We need the outer cover of a robot's upper arm, which people may lean on or knock. It closes a milled face. From the shoulder axis, with x toward the elbow, the face's outline wraps radii of 69 mm at (0, 0), 58 at (245, 50) and 56 at (405, 0) with straight flanks; the bend is rounded 70 mm outside and 45 inside.

Seven M4 threads, 8 mm deep, lie 8 mm inside the edge, abreast of (110, −44), (233, −12), (419, −54), (80, 82), (215, 104), (405, 58) and (−66, −14). A foam seal, 1.5 mm free, lies between and should end at 1 mm. Inside, from about 17 mm within the edge, screw heads stand 30.5 mm above the face, and a cable bundle arches to about 37 mm near the elbow. It must resist flame, keep out splashes (IP54) and come off for service. We build 1,000 arms a year.

At 530 mm long and 1,000 a year, a moulded shell pays for its tool, and it gives the soft shape that people should meet. PC-ABS of grade V0 is tough and resists flame. The wall is 2.5 mm.

The top is 41 mm above the milled face, so its inside, at 38.5, clears the cable bundle. The sides lean in by 3° for release, and the upper edge has a 37 mm round.

Each screw sinks into a well that opens to the side, so the head lies below the skin and water can run out. The well's floor is 2.5 mm thick. Under it a collar 1 mm high reaches through the foam and meets the arm, which stops the foam at 1 mm and keeps the screw from bending the shell.

The end screws are about 480 mm apart. If shrinkage varies by 0.1%, that is 0.5 mm, or 0.25 at each end. Holes of 4.8 mm leave 0.4 mm a side.

The part in FreeCAD (millimetres):

```python
"""Upper arm cover."""

import math
import FreeCAD as App
import Part
from FreeCAD import Vector

UPPER_ARM = 405  # J2 to J3
COVER_WALL, COVER_ROUND = 2.5, 1.2  # mouldings, and their inside corners
KNEE = (245, 50)
ARM_HALF = (69, 58, 56)
KNEE_ROUND = (70, 45)  # outside, inside of the bend
ARM_SEAM = 98
ARM_TOP = 139
ARM_EDGE = 37
CAP_HEAD = {2: (3.8, 1.5), 2.5: (4.5, 2), 3: (5.5, 2.5), 4: (7, 3), 5: (8.5, 4), 8: (13, 6)}  # ISO 4762: head, key
GASKET = 1
STOP_RING = {3: 6, 4: 8}  # as thick as the fitted gasket: moulded on the covers, DIN 988 rings under the plates
ARM_COVER_HOLE = 4.8  # ISO 273 coarse, for the shrinkage of so long a moulding
SCREW_M, SCREW_INSET = 4, 8
SCREWS_NEAR = [(110, -44), (233, -12), (419, -54), (80, 82), (215, 104), (405, 58), (-66, -14)]


def line(a, b):
    return Part.LineSegment(a, b).toShape()


def arc(a, b, c):
    return Part.Arc(a, b, c).toShape()


def arm_outline(inset):
    """The upper arm seen along J2: two round ends and a rounded knee.

    Its edges run clockwise from the far end of the knee's outer round."""
    centres = [Vector(0, 0, 0), Vector(KNEE[0], KNEE[1], 0), Vector(UPPER_ARM, 0, 0)]
    radii = [half - inset for half in ARM_HALF]
    tips, knees = [], []
    for side, radius in ((1, KNEE_ROUND[0] - inset), (-1, -KNEE_ROUND[1] - inset)):
        flanks = []
        for end, way in ((0, side), (2, -side)):
            run = centres[1] - centres[end]
            angle = math.atan2(run.y, run.x) + way * math.acos((radii[end] - radii[1]) / run.Length)
            normal = Vector(math.cos(angle), math.sin(angle), 0)
            flanks.append((centres[end] + normal * radii[end], normal))
        (a, na), (b, nb) = flanks
        centre = centres[1] + (na + nb) * ((radii[1] - radius) / (1 + na.dot(nb)))
        middle = (na + nb) * (1 / (na + nb).Length)
        tips.append((a, b))
        knees.append((centre + na * radius, centre + middle * radius, centre + nb * radius))
    (a1, b1), (a2, b2) = tips
    (p1, m1, q1), (p2, m2, q2) = knees
    return [
        line(q1, b1),
        arc(b1, Vector(UPPER_ARM + radii[2], 0, 0), b2),
        line(b2, q2),
        arc(q2, m2, p2),
        line(p2, a2),
        arc(a2, Vector(-radii[0], 0, 0), a1),
        line(a1, p1),
        arc(p1, m1, q1),
    ]


def spaced(edges, count):
    """Points at even steps along a chain of lines and arcs, from its start."""
    step = sum(e.Length for e in edges) / count
    points, k, start = [], 0, 0
    for e in edges:
        while k < count and k * step < start + e.Length:
            t = (k * step - start) / e.Length
            points.append(e.valueAt(e.FirstParameter + t * (e.LastParameter - e.FirstParameter)))
            k += 1
        start += e.Length
    return points


def arm_crown(wall):
    """The upper arm's outer side, from the seam up."""
    height = ARM_TOP - ARM_SEAM - wall
    lean = height * math.tan(math.radians(3))
    foot = Part.Wire(arm_outline(wall))
    top = Part.Wire(arm_outline(wall + lean)).translated(Vector(0, 0, height))
    crown = Part.makeLoft([foot, top], True, True)
    rim = [e for e in crown.Edges if e.CenterOfMass.z > height - 0.01]
    return crown.makeFillet(ARM_EDGE - wall, rim)


def cover_blank(wall=0):
    """The skin beyond a seam, or the room inside it, with z square to the seam."""
    beyond = Part.makeBox(1000, 400, 200, Vector(-500, -200, GASKET))
    return arm_crown(wall).common(beyond).Solids[0]


def cover_screws():
    """Each screw's x and y, and the way from it to the seam in degrees."""
    count = 300
    seam = spaced(arm_outline(GASKET * math.tan(math.radians(3))), count)
    turn = math.copysign(1, sum(a.cross(b).z for a, b in zip(seam, seam[1:] + seam[:1])))
    screws = []
    for x, y in SCREWS_NEAR:
        k = min(range(count), key=lambda i: (seam[i] - Vector(x, y, 0)).Length)
        inward = Vector(0, 0, turn).cross(seam[(k + 1) % count] - seam[k - 1])
        spot = seam[k] + inward * (SCREW_INSET / inward.Length)
        way = math.degrees(math.atan2(seam[k].y - spot.y, seam[k].x - spot.x))
        screws.append((round(spot.x * 2) / 2, round(spot.y * 2) / 2, way))
    return screws


def slot(screw, length, d, z, height):
    """A slot from a screw toward the seam, one degree wider all round as it rises."""
    x, y, way = screw
    sections = []
    for rise in (0, height):
        r, h = d / 2 + rise * math.tan(math.radians(1)), z + rise
        sections.append(Part.Wire([
            line(Vector(0, r, h), Vector(length, r, h)),
            arc(Vector(length, r, h), Vector(length + r, 0, h), Vector(length, -r, h)),
            line(Vector(length, -r, h), Vector(0, -r, h)),
            arc(Vector(0, -r, h), Vector(-r, 0, h), Vector(0, r, h)),
        ]))
    solid = Part.makeLoft(sections, True, True)
    solid.Placement = App.Placement(Vector(x, y, 0), App.Rotation(Vector(0, 0, 1), way))
    return solid


def cover_outside(screws):
    """A cover before it is hollowed, with the wells that its screws sink into."""
    floor = GASKET + COVER_WALL
    well = CAP_HEAD[SCREW_M][0] + 1
    wells = [slot(screw, 14, well, floor, 56) for screw in screws]
    holes = [Part.makeCylinder(ARM_COVER_HOLE / 2, floor + 1, Vector(x, y, 0)) for x, y, _ in screws]
    return cover_blank().cut(wells).cut(holes)


def cover_room(screws):
    """The hollow of a cover, round the wells' walls and the webs that tie them to the side."""
    d = CAP_HEAD[SCREW_M][0] + 5
    blank = cover_blank(COVER_WALL)
    wells = [slot(screw, 12, d, 0, 60) for screw in screws]
    room = blank.cut(wells).Solids[0]
    skin = blank.Shells[0]
    walls = Part.Compound([well.Shells[0] for well in wells])
    creases = []
    for e in room.Edges:
        if e.BoundBox.ZMax > GASKET + 0.1:
            middle = Part.Vertex(e.valueAt((e.FirstParameter + e.LastParameter) / 2))
            if skin.distToShape(middle)[0] < 0.01 and walls.distToShape(middle)[0] < 0.01:
                creases.append(e)
    return room.makeFillet(COVER_ROUND, creases)


def stop_collars(screws):
    """Under each well; they carry the gasket, and meet the casting when it is squeezed by a third."""
    hole, d = ARM_COVER_HOLE, STOP_RING[SCREW_M]
    collars = []
    for x, y, _ in screws:
        outer = Part.makeCone(d / 2 - 0.1, d / 2, GASKET, Vector(x, y, 0))
        inner = Part.makeCone(hole / 2 + 0.1, hole / 2, GASKET, Vector(x, y, 0))
        collars.append(outer.cut(inner))
    return collars


screws = cover_screws()

shell = cover_outside(screws).cut(cover_room(screws))
shell = shell.multiFuse(stop_collars(screws)).removeSplitter()

result = shell
Part.show(result)
```
